Make me a post that holds up a live graphite heater and two heat shields above a cooled steel floor.

Heights are from the floor's top. The floor has a blind socket 12 across and 8 deep. The lower shield's underside is at 88, with a hole of 27 round the post. The upper shield's is at 98, with a hole of 20. The heater's underside is at 108. Over most posts it has a 6 mm slot between two tracks, and both tracks need support.

The heater runs at up to 1,400 °C and 90 V; the floor is cold and earthed. The shields grow outward by up to 1.8 mm as they heat. Each post carries less than 10 N. The chamber is pumped to vacuum, so no air may stay trapped. Volume: 960 a year.

Alumina insulates at 1,400 °C and is strong in compression, which is all this post sees. It is pressed isostatically, fired and ground, as fired alumina is too hard to turn or mill.

The post steps from 30 to 23 to 16 across, at heights of 88, 98 and 108. Each shield rests on a shoulder 1.5 wider all round than its hole, and clears the thinner part above by 2, so it can grow 1.8 without pushing the post. The 16 mm top spans the 6 mm slot and holds 5 of each track.

A foot 11.7 across and 7 long drops loosely into the socket. It ends 1 short of the bottom, so the broad 30 mm face stands on the floor and keeps the post upright.

A slot 2 wide runs across the whole foot and 2 up into the body. It opens the socket to the chamber, and the air pumps out.

The part in OpenSCAD (millimetres):

```openscad
// Heater post.

$fn = 96;

POST_STEPS = [[30, 88], [23, 98], [16, 108]];  // diameter and height: lower shield, upper shield, heater
POST_FOOT = 11.7;
POST_VENT = 2;
SOCKET_D = 12;
SOCKET_H = 8;
eps = 0.01;

module post() {
    difference() {
        union() {
            translate([0, 0, 1 - SOCKET_H])
                cylinder(d = POST_FOOT, h = SOCKET_H - 1 + eps);
            for (step = POST_STEPS)
                cylinder(d = step[0], h = step[1]);
        }
        // vents the socket
        translate([-POST_VENT / 2, -3 * SOCKET_D / 2, POST_VENT - 2 * SOCKET_H])
            cube([POST_VENT, 3 * SOCKET_D, 2 * SOCKET_H]);
    }
}

post();
```
